We need a fastener that holds a leaf spring to the floor of a folding tool's handle. The spring is a strip 0.8 mm thick and 4.8 mm wide, lying on a 1 mm steel floor. Both have a 2.1 mm hole.

Take the hole's axis as datum. The strip's heel ends 2.1 mm behind it. The spring's tip, 32.5 mm ahead, is pushed up off the floor with 10 N, so the strip pries about its heel.

Another fastener's head, 6.4 mm across, is centred 5.5 mm behind the axis. Above the strip, 0.7 mm is free, under the thumb pad of the stowed scissors. Outside the floor, nothing may stand out more than 1 mm, because the hand passes there. The joint is never opened again, and it sees sweat and rain. There are two in each tool, so 1,000,000 a year.

Prying multiplies the small spring force: 10 x 34.6 / 2.1 = 165 N pulls on the fastener. A 2 mm shank has 3.1 mm², so it sees about 52 MPa. That suits soft 304 stainless, which resists sweat and can be set cold.

I choose a solid rivet, cold headed from wire. Its flat head is 4 mm across and 0.6 mm high, which leaves 0.7 - 0.6 = 0.1 mm under the thumb pad, so it can't be any higher. The neighbouring head leaves a radius of 5.5 - 3.2 = 2.3 mm, so a 2 mm radius clears it by 0.3 mm and still laps the strip's hole by 0.95 mm all round.

The shank grips 1.8 mm, the strip and floor together. The set tail is 3 mm across and 0.6 mm high, which keeps it inside the 1 mm allowed. Its outer edge is rounded by 0.4 mm for the hand.

CAD program (CadQuery, mm):

```python
"""Spring rivet."""

import cadquery as cq

SHEET = 1
SPRING_T = 0.8
SPRING_RIVET_D, SPRING_HEAD = 2, (4, 0.6)


def rivet_head(diameter, height):
    return cq.Workplane("XY").circle(diameter / 2).extrude(height).edges(">Z").fillet(0.3)


head = SPRING_HEAD

grip, shank, tail, height = SHEET + SPRING_T, SPRING_RIVET_D / 2, 1.5, 0.6

result = (
    rivet_head(*head)
    .union(cq.Workplane("XY").circle(shank).extrude(-grip))
    .union(cq.Workplane("XY", origin=(0, 0, -grip)).circle(tail).extrude(-height))
    .edges("<Z")
    .fillet(0.4)
)
```
